Photocells on a pallet car sit on bent 12 mm rods, and both the rods and the cells must be set by hand anywhere along a slotted rail and then stay put. This piece grips the rod: on one side it meets an M8 nut, 8 mm thick, behind the rail's 3 mm lips, or the M8 thread, 13 mm deep, in a photocell's holder; on the other, the rod lies across it on a spacer ring of 24.5 mm bore and 6 mm height that stands on the rail or the holder. One M6 set screw should lock everything, at whatever angle the rod needs, and we use 840 a year.

One screw has to fix both the rod and the clamp. So the piece is an eye bolt: an M8 stud, a 24 mm body that fits inside the ring, and a cross hole for the rod. The set screw comes in from the top and presses the rod down on the ring. That pulls the body up, and the stud tight in its nut.

A thread rarely stops at the right angle. The body therefore starts 1 mm above the seat, and the hole is 13.5 for a 12 mm rod. Half a turn of M8 is 0.63 mm, and both gaps allow it either way.

The hole's centre lies 12 mm up, so the rod rests on the 6 mm ring. The stud is 11 long: 3 for the lips and 8 for the nut.

All of this is round, so it is turned from free-cutting steel bar, then cross-drilled, tapped and zinc plated.

The part in FreeCAD (millimetres):

```python
"""Rod clamp. Its stud runs loose into a slot nut or a photocell, until the cross hole lines up. The set screw then presses the rod on the ring, and draws all tight."""

import FreeCAD as App
import Part
from FreeCAD import Vector

CLAMP_D = 24
CLAMP_L = 28
CLAMP_EYE = 12
CLAMP_GAP, CLAMP_HOLE, CLAMP_STUD, CLAMP_RELIEF = 1, 13.5, 11, (6, 2.5)  # gap and hole leave half a turn of the stud either way
LEAD = 0.5
Y, Z = Vector(0, 1, 0), Vector(0, 0, 1)


def half_section(profile):
    """The sketch of (radius, z) points that is revolved about z."""
    points = [Vector(x, 0, z) for x, z in profile]
    return Part.Face(Part.makePolygon(points + points[:1]))


r, neck, relief = CLAMP_D / 2, CLAMP_RELIEF[0] / 2, CLAMP_GAP - CLAMP_RELIEF[1]
clamp = half_section([(0, -CLAMP_STUD), (3, -CLAMP_STUD), (4, 1 - CLAMP_STUD), (4, relief), (neck, relief), (neck, CLAMP_GAP), (r - LEAD, CLAMP_GAP), (r, CLAMP_GAP + LEAD),
                      (r, CLAMP_L - 1), (r - 1, CLAMP_L), (0, CLAMP_L)]).revolve(Vector(0, 0, 0), Z, 360)
clamp = clamp.cut(Part.makeCylinder(CLAMP_HOLE / 2, CLAMP_D + 2, Vector(0, -r - 1, CLAMP_EYE), Y))
clamp = clamp.cut(Part.makeCylinder(3, CLAMP_L - CLAMP_EYE, Vector(0, 0, CLAMP_L), -Z))

result = clamp
Part.show(result)
```
